Inside the rubber body of a vacuum cup working at up to 200 °C, this core spreads the load from one central fitting; 3,000 are needed a year, at 15 g or less each, with no money for tooling beyond a simple jig. Measured from the centre of its top face, an M10 x 1 stem has thread from 0.5 to 5 mm down, and a 16 mm ring presses on the top with 4,100 N, while 108 N acts sideways 9.5 mm below and 70 N pulls down at 18.3 mm to each side. The rubber block is 67 x 25 mm with round ends and reaches from 1 mm above to 8 mm below; rubber enters from above, 14.5 mm along the centre line, and must reach the underside, and two 3 mm mould pins rise from below at 21 mm to each side, to 1.3 mm under the top face.

Aluminium 5052-H32 keeps the plate at 11 g, where steel of the same size would weigh 32 g, and it does not over-age at 200 °C. Laser cutting needs no die; the thread is tapped afterwards.

The outline, 60 x 20 mm with round ends, leaves 2.5 mm of rubber at the sides and 3.5 mm at the ends. The 4.76 mm thickness keeps 3.8 full turns of M10 x 1 between the countersinks. These open to 10 mm and no more, so either face can go up.

Two 10 mm windows, centred 16.5 mm out, let rubber through to the underside and key the plate; one lies where the rubber enters. Each runs into a 4.8 mm notch round a mould pin. The 0.9 mm of play lets rubber line the pin's hole and still holds the plate true within 2.5 degrees.

Beside the thread, bending gives 70 x 18.3 / (10 x 4.76² / 6) = 34 MPa.

The part in FreeCAD (millimetres):

```python
"""Reinforcing plate. It lies on z = 0, so the centre of its top face, from which the brief measures, is at z = plate_t."""

import math

import FreeCAD as App
import Part
from FreeCAD import Vector

straight = 42  # between the mould pins, which stand at the centres of the rubber block's round ends
pin_d = 3
plate_length = 60
plate_width = 20
plate_t = 4.76  # 3/16 inch stock
window_x = 16.5
window_d = 10
pin_play = 0.9  # a side: rubber lines the pin's hole, and the plate lies true within 2.5 degrees
notch_d = pin_d + 2 * pin_play
stem_d = 10  # M10 x 1 to ISO 965, 6g as plated


def plate_outline():
    """Rubber flows through the two windows and keys the plate; the notch in each goes round a pin of the mould."""
    r = plate_width / 2
    x = plate_length / 2 - r
    slot = Part.Wire([
        Part.LineSegment(Vector(-x, -r, 0), Vector(x, -r, 0)).toShape(),
        Part.Arc(Vector(x, -r, 0), Vector(x + r, 0, 0), Vector(x, r, 0)).toShape(),
        Part.LineSegment(Vector(x, r, 0), Vector(-x, r, 0)).toShape(),
        Part.Arc(Vector(-x, r, 0), Vector(-x - r, 0, 0), Vector(-x, -r, 0)).toShape(),
    ])

    # The window's circle and the notch's circle meet at upper and lower
    window_r = window_d / 2
    notch_r = notch_d / 2
    pin_x = straight / 2
    distance = pin_x - window_x
    dx = (distance**2 + window_r**2 - notch_r**2) / (2 * distance)
    dy = math.sqrt(window_r**2 - dx**2)
    upper = Vector(window_x + dx, dy, 0)
    lower = Vector(window_x + dx, -dy, 0)
    window = Part.Face(Part.Wire([
        Part.Arc(upper, Vector(window_x - window_r, 0, 0), lower).toShape(),
        Part.Arc(lower, Vector(pin_x + notch_r, 0, 0), upper).toShape(),
    ]))
    other_window = window.rotated(Vector(0, 0, 0), Vector(0, 0, 1), 180)
    return Part.Face(slot).cut([window, other_window]).Faces[0]


outline = plate_outline()
plate = outline.extrude(Vector(0, 0, plate_t))
# Tapped 6H for the stem. Both mouths are countersunk to the major diameter and no more, so it goes in either way up
plate = plate.cut(Part.makeCylinder(stem_d / 2, plate_t + 2, Vector(0, 0, -1)))

result = plate
Part.show(result)
```
